- Hangs a spinning-disc spray head under a drone's arm and covers its upper end.
- Datum: the hanging bolt's axis where it crosses the head's axis; z up along the head, bolt along y.
- Bracket above: an M4 bolt between two 9 mm bosses, 4.4 mm apart. Heads hang at 10° or 30° from vertical.
- Head below: a shell 44.2 mm in diameter with its open top at z = −18.2. A hose barb leaves its side, with its top at z = −37.
- Inside the shell is the motor's 39.3 mm flange, with two M3 threads at z = −25, facing ±y. The same screws must hold shell and motor.
- A 4 mm motor lead comes up at x = 11.
- Loads: about 0.3 kg at 1.9 g, rotor vibration, 0.5 N m motor torque.
- Pesticide mist and rinsing. 2,000 a year.

One moulding can be both lid and hanger, which saves a bracket and its screws on each head. Glass-filled nylon gives the tongue stiffness against vibration.

The cap is a cup, 48.9 mm across with 2.2 mm walls. Its 44.5 mm bore slips over the shell. The rim ends at z = −35, 2 mm above the hose barb.

From the lid rises a tongue, 4.4 mm thick at the bolt to fill the gap between the bosses. It widens toward the lid, to spread the load over more of that 2.2 mm wall; bending is greatest at the bosses, as the head's weight hangs below them. One bolt allows either hanging angle, so the same cap serves all heads.

A 5 mm hole at x = 11, beside the tongue's foot, passes the lead. Two 3.4 mm holes at z = −25 let M3 screws go through cap and shell into the motor's flange, so one pair holds all three.

Cup and tongue draw apart along z with 0.5° draft. The bolt and screw holes lie across the draw and are drilled afterwards.

The part in CadQuery (millimetres):

```python
"""Atomiser cap."""

import math
import cadquery as cq

TONGUE_T = 4.4
ATOM_CAP_Z = (-35, -16)
ATOM_WALL = 2.2
ATOM_D = 44.2
ATOM_SCREW_Z = -25
LEAD_X = 11
CLEAR = {3: 3.4, 4: 4.5, 5: 5.5, 6: 6.6, 8: 9, 10: 10.5, 16: 16.5}

ATOM_CAP_D = ATOM_D + 0.3 + 2 * ATOM_WALL


def atomiser_cap_room():
    (rim, top) = ATOM_CAP_Z
    room = (
        cq.Workplane("XY", origin=(0, 0, rim))
        .circle((ATOM_D + 0.3) / 2)
        .extrude(top - ATOM_WALL - rim, taper=0.5)
    )
    lead = cq.Workplane("XY", origin=(LEAD_X, 0, top - 3)).circle(5 / 2).extrude(3)
    return room.union(lead)


drilled = True

(rim, top), lean = ATOM_CAP_Z, math.tan(math.radians(0.5))

cap = (
    cq.Workplane("XY", origin=(0, 0, rim))
    .circle(ATOM_CAP_D / 2)
    .extrude(top - rim, taper=0.5)
    .edges(">Z")
    .fillet(2)
)

blade = (
    cq.Workplane("YZ")
    .polyline([
        (TONGUE_T / 2 - top * lean, top),
        (TONGUE_T / 2 - 9 * lean, 9),
        (-TONGUE_T / 2 + 9 * lean, 9),
        (-TONGUE_T / 2 + top * lean, top),
    ])
    .close()
    .extrude(16, both=True)
)
profile = (
    cq.Workplane("XZ")
    .polyline([(8, top), (6.5, 7), (-5, 7), (-14, top)])
    .close()
    .extrude(5, both=True)
    .edges("|Y")
    .edges(">Z")
    .fillet(6)
)

cap = cap.union(blade.intersect(profile)).cut(atomiser_cap_room())

if drilled:
    cap = cap.cut(cq.Workplane("XZ").circle(CLEAR[4] / 2).extrude(5, both=True))
    cap = cap.cut(
        cq.Workplane("XZ")
        .center(0, ATOM_SCREW_Z)
        .circle(CLEAR[3] / 2)
        .extrude(ATOM_CAP_D, both=True)
    )

result = cap
```
